Please design the body section that surrounds a servo motor's brake and joins the mounting flange to the ring behind it. The two joint faces are 47.5 mm apart; take the front one as datum, with angles seen from the rear.

Each neighbour enters with a 102 mm spigot, 3 long, and brings an O-ring of 1 mm cord. The brake inside is 92 across. From the front, four M5 screws end in this piece at radius 60.5, 20.5° and every 90°, reaching 10.5 deep. Four more pass through at radius 62.5, 58.7° and every 90°. A 3 mm dowel sits 59 below the axis at each joint.

Outside, four M8 gearbox screws at radius 65, on the diagonals, need a socket 9 mm in radius along the whole length. The body may fill a 140 mm square. It passes 18 N m, sees about 100 °C and must keep to IP65. Yearly need: 5,000.

The two spigots must share an axis, so one 102 mm bore runs right through and both registers can be bored in one pass. It clears the brake by 5 mm all round. Each mouth has a recess 0.8 deep for the O-ring.

I die cast it in A380. The core is drawn from both ends, so its draft costs only about 0.5 mm a side at the middle.

Outside it is a cross, 126 mm over its crowned arms, scooped to radius 9.5 round each gearbox screw. Between scoop and bore about 4 mm of wall remains. The arms between the scoops would be thick lumps that go porous, so pockets are cored into them from both faces, with a web of 3.5 mm between the main ones.

The through screws run in slots 6.6 wide at the faces, left as cast. The short ones get 12.5 mm of thread in blind holes. Clamping friction carries the 18 N m, and the dowels only set the angle.

The model, in build123d:

```python
"""Brake housing."""

import functools
import math
from build123d import *

FRAME = 126
HALF = FRAME / 2
ARM = 40  # half the width of the arms on the ring behind; this piece has BRAKE_ARM
ARM_R = 4.5
RECESS_R = 10
CROWN_R = 400  # the sides of flange and brake housing
CORNER_R = 22
SEAM = 0.5  # chamfer on each side of a joint
STOCK = 0.6  # on the machined faces of the die castings
DRAFT = 0.7  # degrees, outside
CORE_DRAFT = 1.5  # degrees, inside
BRAKE_HOUSING_L = 47.5
REGISTER_D = 102
GLAND_W = 1.3
GLAND_DEEP = 0.8
DOWEL_D = 3
FRONT_DOWEL, REAR_DOWEL = (0, -59), (ARM_R - ARM, ARM_R - HALF)  # before and behind the end ring
DOWEL_TIGHT, DOWEL_EASY, DOWEL_REAM = -0.02, 0.03, 0.2  # the holes against the pin, and the reamer's stock
DOWEL_DEEP, DOWEL_DRILLED = 4.2, 4.8
PITCH = {3: 0.5, 4: 0.7, 5: 0.8}
LONG_R = 62.5
LONG_ANGLE = 58.7
SHORT_R = 60.5
SHORT_ANGLE = 20.5
CORED_D, CORED_UNDER, PIN_DRAFT = 6.6, 0.4, 2  # cast clearance holes; a cored lead is so much smaller than its drill
BOLT_R = 65
BRAKE_ARM, BRAKE_ARM_R = 38.5, 2.5
SCOOP_R = 9.5
SCOOP_EDGE_R = 2.5
POCKET_CORNER, POCKET_BLEND, POCKET_DEEP, POCKET_WEB = 1.5, 0.6, 15, 3.5  # cored out of the arms
BRAKE_POCKETS_FRONT = 53.5, 58.5, (-16.5, -3), (3, 24.5)
BRAKE_POCKETS_REAR = 53.5, 58.5, (-23, -3), (3, 24.5)
BRAKE_POCKETS_TIP, LONG_SLOT = (53.5, 58.5, (-33, -26)), 5


def tan(degrees):
    return math.tan(math.radians(degrees))


def polar(r, angle):
    return r * math.cos(math.radians(angle)), r * math.sin(math.radians(angle))


def circle_of(r, angle, count=4):
    return [polar(r, angle + 360 / count * k) for k in range(count)]


def half_section(*points):
    """The face to revolve, from (radius, z)."""
    with BuildSketch(Plane.XZ) as section:
        Polygon(*points, align=None)
    return section.sketch


def bored(points):
    """All that lies inside a lathe contour."""
    return half_section((0, points[0][1]), *points, (0, points[-1][1]))


def drill_point(d, angle=140):
    return d / 2 / tan(angle / 2)


def tapped_hole(d, thread, deep, way=1):
    """A blind tapped hole with a countersunk mouth, from z = 0 along way."""
    r, core = d / 2, (d - PITCH[d]) / 2
    points = [(0, 0), (r + 0.3, 0), (r, 0.3), (r, thread), (core, thread), (core, deep), (0, deep + drill_point(2 * core))]
    with BuildPart() as hole:
        revolve(half_section(*[(a, way * b) for a, b in points]), Axis.Z)
    return hole.part


def dowel_hole(way=1, d=DOWEL_D, tight=None, easy=DOWEL_EASY):
    """Reamed, from z = 0 along way; tight in a front face and easy in a rear one, unless told."""
    r, core = (d + (DOWEL_TIGHT if tight or way > 0 else easy)) / 2, (d - DOWEL_REAM) / 2
    points = [(0, 0), (r + 0.3, 0), (r, 0.3), (r, DOWEL_DEEP), (core, DOWEL_DEEP), (core, DOWEL_DRILLED), (0, DOWEL_DRILLED + drill_point(2 * core))]
    with BuildPart() as hole:
        revolve(half_section(*[(a, way * b) for a, b in points]), Axis.Z)
    return hole.part


def cored_hole(d, length, angle=1):
    """A through hole that two tapered pins leave; d is its size at the faces."""
    waist, mouth = d / 2 - length / 2 * tan(angle), d / 2 + STOCK * tan(angle)
    with BuildPart() as hole:
        revolve(bored([(mouth, -STOCK), (waist, length / 2), (mouth, length + STOCK)]), Axis.Z)
    return hole.part


def mouth(d, z, way):
    """The contour of a register's mouth at z, going in along way: the O-ring's recess and a lead-in."""
    r = d / 2
    return [(r + GLAND_W, z), (r + GLAND_W, z + way * GLAND_DEEP), (r + 0.3, z + way * GLAND_DEEP), (r, z + way * (GLAND_DEEP + 0.3))]


def cross(half=HALF, arm=ARM, tip=ARM_R):
    """The body's section: a square with recessed corners."""
    with BuildSketch() as section:
        Rectangle(2 * half, 2 * arm)
        Rectangle(2 * arm, 2 * half)
        fillet(section.vertices().sort_by_distance((0, 0))[:4], RECESS_R)
        fillet(section.vertices().sort_by_distance((0, 0))[-8:], tip)
    return section.sketch


def crowned_square(inset=0):
    with BuildSketch() as section:
        with BuildLine():
            side = (CROWN_R - HALF) / 2
            corner = math.sqrt((CROWN_R - inset) ** 2 / 2 - side**2) - side
            points = circle_of(corner * math.sqrt(2), 45)
            for a, top, b in zip(points, circle_of(HALF - inset, 90), points[1:] + points[:1]):
                ThreePointArc(a, top, b)
        make_face()
        fillet(section.vertices(), CORNER_R - inset)
    return section.sketch


def scooped_cross():
    """The brake housing's section: crowned arms, scooped round the flange bolts."""
    with BuildSketch() as section:
        add(cross(FRAME, BRAKE_ARM))
        add(crowned_square(), mode=Mode.INTERSECT)
        fillet(section.vertices().sort_by_distance((0, 0))[-8:], BRAKE_ARM_R)
        with PolarLocations(BOLT_R, 4, 45):
            Circle(SCOOP_R, mode=Mode.SUBTRACT)
        centres = [Vector(p) for p in circle_of(BOLT_R, 45)]
        fillet([v for v in section.vertices() if any(abs((Vector(v) - c).length - SCOOP_R) < 1e-3 for c in centres)], SCOOP_EDGE_R)
    return section.sketch


def tapered(section, wide, narrow, angle, blend=0):
    """The section at z = wide, drawn in by the draft angle toward z = narrow, where its edges may be rounded."""
    prisms = []
    for face in section.faces():
        neutral = Plane((0, 0, wide), z_dir=(0, 0, narrow - wide))
        with BuildPart() as prism:
            extrude(face.moved(Location((0, 0, wide - face.center().Z))), amount=abs(narrow - wide), dir=neutral.z_dir)
            draft(prism.faces().sort_by(Axis.Z)[1:-1], neutral, angle)
            if blend:
                fillet(prism.faces().sort_by(Axis.Z)[-1 if narrow > wide else 0].edges(), blend)
        prisms += prism.part.solids()
    return prisms[0] if len(prisms) == 1 else Part(prisms)


def pins(points, d, start, end, angle=PIN_DRAFT):
    """Core pins, d across at z = start, that taper toward z = end."""
    with BuildSketch() as circles:
        with Locations(*points):
            Circle(d / 2)
    return tapered(circles.sketch, start, end, angle)


def tap_leads(points, size, start, end):
    return pins(points, size - PITCH[size] - CORED_UNDER, start, end, CORE_DRAFT)


def arm_pockets(inside, top, *spans, arms=(0, 90, 180, 270), dowel=False):
    with BuildSketch() as arm:
        for left, right in spans:
            with Locations((left, 0)):
                Rectangle(right - left, top, align=Align.MIN)
        Circle(inside, mode=Mode.SUBTRACT)
        if dowel:
            with Locations(-Vector(REAR_DOWEL)):
                Circle(DOWEL_D / 2 + 2, mode=Mode.SUBTRACT)
        fillet(arm.vertices(), POCKET_CORNER)
    with BuildSketch() as pockets:
        for angle in arms:
            add(arm.sketch.rotate(Axis.Z, angle))
    return pockets.sketch


def drafted_body(section, length):
    """The outside of a housing as cast: widest at its rear, with a chamfer and stock at each end."""
    with BuildPart() as body:
        add(tapered(section, length - SEAM, SEAM, DRAFT))
        add(tapered(body.faces().sort_by(Axis.Z)[0], SEAM, -STOCK, 45))
        add(tapered(section, length - SEAM, length + STOCK, 45))
    return body.part


def slab(z0, z1):
    return Solid.make_box(2 * FRAME, 2 * FRAME, z1 - z0, Plane((-FRAME, -FRAME, z0)))


BRAKE_HOUSING_BORE = mouth(REGISTER_D, 0, 1) + mouth(REGISTER_D, BRAKE_HOUSING_L, -1)[::-1]
SHORT_THREAD = (12.5, 15)  # thread and drilled depth


def long_screw_slots(width=CORED_D):
    with BuildSketch() as slots:
        with PolarLocations(LONG_R - LONG_SLOT / 2, 4, LONG_ANGLE):
            SlotCenterToCenter(LONG_SLOT, width)
    return slots.sketch


@functools.cache
def brake_housing_casting():
    with BuildPart() as casting:
        add(drafted_body(scooped_cross(), BRAKE_HOUSING_L))
        add(cored_hole(REGISTER_D - STOCK, BRAKE_HOUSING_L, 1.3), mode=Mode.SUBTRACT)
        for face, side in (-STOCK, -1), (BRAKE_HOUSING_L + STOCK, 1):
            add(tapered(long_screw_slots(), face, BRAKE_HOUSING_L / 2, CORE_DRAFT), mode=Mode.SUBTRACT)
            add(tapered(arm_pockets(*BRAKE_POCKETS_TIP), face, (BRAKE_HOUSING_L + side * POCKET_WEB) / 2, CORE_DRAFT, POCKET_BLEND), mode=Mode.SUBTRACT)
        add(tapered(arm_pockets(*BRAKE_POCKETS_FRONT), -STOCK, POCKET_DEEP, PIN_DRAFT, POCKET_BLEND), mode=Mode.SUBTRACT)
        add(tapered(arm_pockets(*BRAKE_POCKETS_REAR), BRAKE_HOUSING_L + STOCK, POCKET_DEEP + POCKET_WEB, CORE_DRAFT, POCKET_BLEND), mode=Mode.SUBTRACT)
        add(tap_leads(circle_of(SHORT_R, SHORT_ANGLE), 5, -STOCK, SHORT_THREAD[1]), mode=Mode.SUBTRACT)
    return casting.part


with BuildPart() as housing:
    add(brake_housing_casting())
    add(slab(0, BRAKE_HOUSING_L), mode=Mode.INTERSECT)
    revolve(bored(BRAKE_HOUSING_BORE), Axis.Z, mode=Mode.SUBTRACT)
    with Locations(*circle_of(SHORT_R, SHORT_ANGLE)):
        add(tapped_hole(5, *SHORT_THREAD), mode=Mode.SUBTRACT)
    with Locations(FRONT_DOWEL):
        add(dowel_hole(), mode=Mode.SUBTRACT)
    with Locations((*FRONT_DOWEL, BRAKE_HOUSING_L)):
        add(dowel_hole(-1), mode=Mode.SUBTRACT)

result = housing.part
```
